When a server fan stops or is pulled out, air from its neighbours must not blow back through the empty place. Each fan blows rearward through two windows in a steel wall, and needs a non-return closure there.

Measured from the fan bay's middle and the server's underside:

- windows from 10 to 38 mm on each side, z = 14 to 76; wall top at z = 83.8
- between them a fan plug passes, within 7 mm of the middle, z = 9 to 17
- dividers' faces 42.25 mm from the middle
- a socket 18 mm wide, up to z = 18.5, begins 3 mm behind the wall
- the fan's own air must open the closure, to about 60 degrees; it shuts unaided
- warm, dry air; flame-retardant material
- 12,000 a year

The air has little force to spare, so the closure is light film that bends, with no hinge. I choose 0.15 mm flame-retardant polycarbonate, cut on a steel-rule die with its adhesive strip.

One piece serves both windows. Two legs, each 32 mm wide and 65 mm long, hang from a common strip above z = 77, which is taped to the wall. A leg weighs about 0.4 g (32 × 65 × 0.15 mm at 1.2 g/cm³). It laps its window by 2 mm at the sides and below, except at the lower inner corner, so back pressure presses it onto the steel. The 16 mm gap between the legs leaves the plug free.

The legs' inner edges stand 8 mm from the middle and the socket reaches 9 mm. If the edges ran straight down, the lowest 6.5 mm of each leg would strike the socket by 1 mm as it opens, and could land on it on the way back and stay ajar. So each leg's inner edge is cut back by 2 mm, to 10 mm from the middle, from the lower end up to z = 20. That clears the socket by 1 mm. The film then has no lap beside the lowest 6 mm of the window, but even a 0.5 mm slit there would open only 3 mm² of the window's 1,736 mm².

The model, in CadQuery:

```python
"""Flap. Film behind a fan's two windows. The fan blows it open."""

import cadquery as cq

FAN_WALL_TOP = 83.8
WINDOW_X, WINDOW_Z = (10, 38), (14, 76)
FLAP_T = 0.15
FLAP_LAP = 2
FLAP_ROOT = 77
CUT_X, CUT_TOP = 10, 20  # the legs' inner edges are cut back below, to pass the fan's socket

inner, outer = WINDOW_X[0] - FLAP_LAP, WINDOW_X[1] + FLAP_LAP
bottom = WINDOW_Z[0] - FLAP_LAP

# The normal of XZ is -y, so the film's thickness is extruded backwards.
result = (
    cq.Workplane("XZ")
    .moveTo(-outer, bottom)
    .lineTo(-CUT_X, bottom)
    .lineTo(-CUT_X, CUT_TOP)
    .lineTo(-inner, CUT_TOP)
    .lineTo(-inner, FLAP_ROOT)
    .lineTo(inner, FLAP_ROOT)
    .lineTo(inner, CUT_TOP)
    .lineTo(CUT_X, CUT_TOP)
    .lineTo(CUT_X, bottom)
    .lineTo(outer, bottom)
    .lineTo(outer, FAN_WALL_TOP)
    .lineTo(-outer, FAN_WALL_TOP)
    .close()
    .extrude(-FLAP_T)
)
```
